This block carries an upright thruster on a horizontal pipe of a pool vehicle. Datum: the motor's axis and front face; "behind" means away from the propeller.

- Motor: 36 mm in diameter, with a 40 mm rib that starts 22 mm behind the face. A separate strap, 10 mm wide, grips its free half. The strap's 2.9 mm thread-forming screws stand 23.5 mm either side of the axis, 12 mm behind the face.
- Pipe: 26.7 mm in diameter, its axis 34 mm to the side and 11 mm behind the face. It is sealed; don't drill it.
- Two keys on the pipe, 33 mm either side, point at the motor: 12 mm long, 8 wide, 5 high.
- Propeller duct: two feet level with the motor's face, 43 mm either side and 10 mm toward the pipe, with M3 screws that are undone for service.
- Loads: thrust 8 N; a 50 N rearward knock 36 mm from the axis, on the side away from the pipe.
- Two a year.

The saddle must fix a motor and a pipe at right angles, and hold a duct that takes knocks. One ABS block does it, 104 mm long and 22 mm deep. It is printed on its front face, so the motor's bed stands upright and comes out round.

The pipe's bed is 4.35 mm deep, which leaves 2.65 mm of wall to the motor's bed. Cable ties round block and pipe hold it without a hole in the pipe. The rear edges are rounded by 1.5 mm for them.

Two pockets take the keys with 0.1 mm of play on each flank. They carry the roll of 50 x 70 = 3,500 N mm that friction would otherwise have to hold.

The motor's rib butts on the rear face and sets its depth. The bed stops 0.5 mm short of the motor's middle, so the strap can draw tight. The duct's screws go into melted-in M3 inserts, in holes 4 mm wide and 7.5 mm deep, because they are undone for service.

The model, in OpenSCAD:

```openscad
// Lift saddle. z is the motor's axis and runs toward the propeller, with the motor's front face at z = 35; x runs toward the pipe, here called the rail.

$fn = 96;

PIPE_D = 26.7;
PIPE_R = PIPE_D / 2;
MOTOR_D = 36;
MOTOR_FACE = 35;
MOUNT_FROM = 13;
MOUNT_TO = MOTOR_FACE;
SPLIT = 0.5;
STRAP_Z = 23;
STRAP_SCREW_Y = 23.5;
LUG_X = 10;
LUG_Y = 43;
PILOT_D = 2.3;  // for thread-forming screws of 2.9
PILOT_DEPTH = 9.5;
INSERT_HOLE = 4;
INSERT_DEPTH = 7.5;
RAIL_OFF = 34;
RAIL_AT = 24;
SADDLE_L = 104;
SADDLE_DEPTH = 25;
SADDLE_R = 7;
SADDLE_FILLET = 1.5;
// two keys on each rail keep the saddle from rolling round it
RAIL_KEY_Y = 33;
RAIL_KEY_L = 12;
RAIL_KEY_W = 8;
RAIL_KEY_H = 5;
RAIL_KEY_PLAY = 0.2;
eps = 0.01;

// What is cut away for the motor, its strap and the duct: the motor's bed with its lead-in, pilots for the strap's screws and holes for two inserts.
module motor_seat() {
    rotate_extrude()
        polygon([[0, MOUNT_FROM - eps], [MOTOR_D / 2 + 0.5, MOUNT_FROM - eps], [MOTOR_D / 2 + 0.5, MOUNT_FROM],
                 [MOTOR_D / 2, MOUNT_FROM + 0.5], [MOTOR_D / 2, MOUNT_TO + eps], [0, MOUNT_TO + eps]]);
    for (side = [-1, 1]) {
        translate([SPLIT - eps, side * STRAP_SCREW_Y, STRAP_Z])
            rotate([0, 90, 0])
                cylinder(d = PILOT_D, h = PILOT_DEPTH + eps);
        translate([LUG_X, side * LUG_Y, MOUNT_TO - INSERT_DEPTH])
            cylinder(d = INSERT_HOLE, h = INSERT_DEPTH + eps);
    }
}

// One upright corner of the saddle, with its lower edge rounded.
module corner() {
    rotate_extrude()
        polygon(concat(
            [[0, 0]],
            [for (i = [0:24]) let (a = -90 + i * 90 / 24)
                [SADDLE_R - SADDLE_FILLET + SADDLE_FILLET * cos(a), SADDLE_FILLET + SADDLE_FILLET * sin(a)]],
            [[SADDLE_R, MOUNT_TO - MOUNT_FROM], [0, MOUNT_TO - MOUNT_FROM]]
        ));
}

module saddle_block() {
    hull()
        for (x = [SPLIT + SADDLE_R, SADDLE_DEPTH - SADDLE_R], side = [-1, 1])
            translate([x, side * (SADDLE_L / 2 - SADDLE_R), MOUNT_FROM])
                corner();
}

difference() {
    saddle_block();
    // bed for the 3/4 inch rail
    translate([RAIL_OFF, 0, RAIL_AT])
        rotate([90, 0, 0])
            cylinder(r = PIPE_R, h = 2 * SADDLE_L, center = true, $fn = 192);
    // pockets for the rail's keys
    for (side = [-1, 1])
        translate([RAIL_OFF - (PIPE_R + RAIL_KEY_H + 0.5) / 2, side * RAIL_KEY_Y, RAIL_AT])
            cube([PIPE_R + RAIL_KEY_H + 0.5, RAIL_KEY_L + 2 * RAIL_KEY_PLAY, RAIL_KEY_W + RAIL_KEY_PLAY], center = true);
    motor_seat($fn = 192);
}
```
